Where the right tail boom of an unmanned aircraft meets its tail panel, a fairing must cover the front of the joint; two are needed a year, and they carry only air loads, in sun and rain. Measured along the boom's axis from the panel's leading edge, the boom's shell ends at -30 mm, about 62 wide and 66 high, a rear fairing, whose boom part is about 49 wide and 53 high there, takes over at 255, and a 28 mm tube runs through on the axis. The panel rises inboard at 37.5 degrees from an end rib 36.2 mm from the axis, with a symmetrical section whose upper poles are (0, 0), (0, 16), (55, 31), (140, 32.8) and (218, 28.4), then straight to (395, 18.5); at 150 a metal neck 12 mm along the boom and 20 high joins it to the tube, held by an M6 cap screw from the opposite side, and at 205 a 4 mm cable crosses.

Two shapes have to blend here, a tapering boom and an aerofoil, and only two pieces a year are wanted. Printing needs no tool, and ASA stands up to sunlight.

The piece is printed standing on its 255 mm joint face, growing forward. Every cross slot ends in a gable that points forward, so none needs support. The slot for the neck is 12.6 × 20.6 mm, the cable's is 16 mm high, and an 11 mm passage lets the screw's 10 mm head and its key through.

Inside, a conical room clears the tube and leaves walls of about 5 mm at the sides. Only the last 5 mm before the joint closes in to a 28.3 mm bore, which centres the fairing on the tube. The front edge stands 0.6 mm off the boom's shell as a seam, and the panel end leaves 0.1 mm for glue. The stub is thinned where it runs into the boom.

The model, in FreeCAD:

```python
"""Right root front. The origin is on the boom's axis at the panel's leading edge, and y runs aft.
The panel is drawn level: on the aircraft the piece is turned 37.5 degrees about y, so that the panel rises inboard."""

import math
import FreeCAD as App
import Part
from FreeCAD import Vector


def sin(degrees):
    return math.sin(math.radians(degrees))


def cos(degrees):
    return math.cos(math.radians(degrees))


def tan(degrees):
    return math.tan(math.radians(degrees))


X = Vector(1, 0, 0)
Y = Vector(0, 1, 0)
BOND = 0.1  # glue line
SEAM = 0.6  # between outside panels
SURFACE_CHORD, SHROUD = 138, 12  # hinge to trailing edge; the skins end this far ahead of the hinge
PRINT_LAND = 5
BOOM_X = 1000
BOOM_ROWS = [(25, 10, 9, 7), (35, 25, 23, 20), (60, 40, 38, 32), (110, 53, 51, 41), (180, 59, 56, 42), (500, 59, 56, 38), (750, 55, 54, 34), (1000, 50, 50, 30), (1850, 36, 37, 22), (2135, 30.5, 32.5, 19)]
BOOM_END, BOOM_TIP = 2115, (18, 20, 11)
STINGER_D = 28
TAIL_Y = 2145
TAIL_CHORD = 545
TAIL_SLOPE = 37.5
TAIL_REACH = BOOM_X / cos(TAIL_SLOPE)  # along the panel, from the boom's axis to the middle of the aircraft
TAIL_SPAN = 1188
TAIL_STUB = (TAIL_REACH - TAIL_SPAN) / 2
TAIL_HINGE_Y = TAIL_CHORD - SURFACE_CHORD
TAIL_SKIN_END = TAIL_HINGE_Y - SHROUD
TAIL_FLAT_FROM, TAIL_SHROUD_Z, TAIL_FLAT_SLOPE = 218, 18.5, 3.2  # 11 % section
TAIL_CURVE = [(0, 0), (0, 16), (55, 31)] + [(y, TAIL_SHROUD_Z + (TAIL_SKIN_END - y) * tan(TAIL_FLAT_SLOPE)) for y in (140, TAIL_FLAT_FROM)]
TAIL_SPAR_Y = 150
TAIL_CONDUIT_Y = 205
TAIL_SPLIT = 255  # the front and the rear fairing meet here
TANG_T = 12
TANG_W = 20
DRAFT = 1.2


def line(a, b):
    return Part.LineSegment(a, b).toShape()


def surface_line(x, side):
    """The Bezier curve across the span at x, and its straight run-out to the end of the skin; side is 1 for the upper and -1 for the lower surface."""
    poles = [Vector(x, y, side * z) for y, z in TAIL_CURVE]
    curve = Part.BezierCurve()
    curve.setPoles(poles)
    return [curve.toShape(), line(poles[-1], Vector(x, TAIL_SKIN_END, side * TAIL_SHROUD_Z))]


def tail_section(x):
    upper, lower = surface_line(x, 1), surface_line(x, -1)
    end = line(Vector(x, TAIL_SKIN_END, TAIL_SHROUD_Z), Vector(x, TAIL_SKIN_END, -TAIL_SHROUD_Z))
    return Part.Face(Part.Wire(upper + [end] + lower[::-1]))


def faired(rows, count=400):
    """Rows at even steps, on curves that pass through the given ones and never overshoot them."""
    steps = [math.hypot(b[0] - a[0], max(abs(v - u) for u, v in zip(a[1:3], b[1:3]))) for a, b in zip(rows, rows[1:])]
    rates = [[(v - u) / h for u, v in zip(a, b)] for a, b, h in zip(rows, rows[1:], steps)]
    slopes = [rates[0], *([2 * p * q / (p + q) if p * q > 0 else 0 for p, q in zip(a, b)] for a, b in zip(rates, rates[1:])), rates[-1]]
    out = []
    for i in range(count + 1):
        s, k = i * sum(steps) / count, 0
        while k < len(steps) - 1 and s > steps[k]:
            s, k = s - steps[k], k + 1
        t, h = s / steps[k], steps[k]
        out.append([(1 + 2 * t) * (1 - t) ** 2 * a + t * (1 - t) ** 2 * h * p + t * t * (3 - 2 * t) * b + t * t * (t - 1) * h * q for a, b, p, q in zip(rows[k], rows[k + 1], slopes[k], slopes[k + 1])])
    return out


def row_at(rows, y):
    """The row at y."""
    for before, after in zip(*(lambda fine: (fine, fine[1:]))(faired(rows))):
        if after[0] > y:
            break
    f = (y - before[0]) / (after[0] - before[0])
    return [y] + [a + (b - a) * f for a, b in zip(before[1:], after[1:])]


def both_halves(row, y):
    """The row's whole outline across the boom at y, with sides drafted from the parting."""
    _, a, h, r = row
    u, v = a - (h - r) * tan(DRAFT) - r / cos(DRAFT), h - r
    side = [(a, 0)] + [(u + r * cos(t), v + r * sin(t)) for t in (DRAFT, 45, 90)]
    edges = []
    for way in (1, -1):
        p = [Vector(way * x, y, way * z) for x, z in side]
        q = [Vector(-way * x, y, way * z) for x, z in side]
        edges += [
            line(p[0], p[1]),
            Part.Arc(p[1], p[2], p[3]).toShape(),
            line(p[3], q[3]),
            Part.Arc(q[3], q[2], q[1]).toShape(),
            line(q[1], q[0]),
        ]
    return Part.Wire(edges)


def gabled_hole(y, half_y, half_z, reach):
    """A slot along x, whose gable points away from the split: it prints without support."""
    eaves = y - half_y
    tip = eaves - (half_z - 1)
    points = [(y + half_y, -half_z), (eaves, -half_z), (tip, -1), (tip, 1), (eaves, half_z), (y + half_y, half_z)]
    slot = Part.makePolygon([Vector(0, *p) for p in points + points[:1]])
    return Part.Face(slot).extrude(X * reach)


def tail_root():
    """The end of the right boom, with the stub of its tail panel. The origin is on the boom's axis, and the panel runs along -x."""
    a, h, r = BOOM_TIP
    first, last = row_at(BOOM_ROWS, BOOM_END), (0, a, h, r)
    start, socket = BOOM_END + SEAM - TAIL_Y, TAIL_CHORD - STINGER_D
    stub = tail_section(-TAIL_STUB + BOND).extrude(X * TAIL_STUB)
    for side in (-1, 1):  # the stub thins into the boom
        points = [(-24, 30), (1, 20), (1, 40), (-24, 40), (-24, 30)]
        wedge = Part.makePolygon([Vector(x, 0, side * z) for x, z in points])
        stub = stub.cut(Part.Face(wedge).extrude(Y * TAIL_CHORD))
    boom = Part.makeLoft([both_halves(first, start), both_halves(last, TAIL_CHORD)], True, True)
    boom.rotate(Vector(0, 0, 0), Y, -TAIL_SLOPE)
    root = stub.fuse(boom).removeSplitter()
    root = root.cut(Part.makeCylinder(STINGER_D / 2 + 0.15, socket - start, Vector(0, start, 0), Y))
    root = root.cut(Part.makeCone(first[1] - PRINT_LAND, a + 1, TAIL_SPLIT - PRINT_LAND - start, Vector(0, start, 0), Y))
    root = root.cut(gabled_hole(TAIL_SPAR_Y, TANG_T / 2 + 0.3, TANG_W / 2 + 0.3, -TAIL_STUB))
    root = root.cut(gabled_hole(TAIL_SPAR_Y, 5.5, 5.5, 40))
    return root.cut(gabled_hole(TAIL_CONDUIT_Y, 8, 8, -TAIL_STUB))


piece = tail_root()
rear = Part.makeBox(100, TAIL_CHORD, 100, Vector(-50, TAIL_SPLIT, -50))

result = piece.cut(rear)
Part.show(result)
```
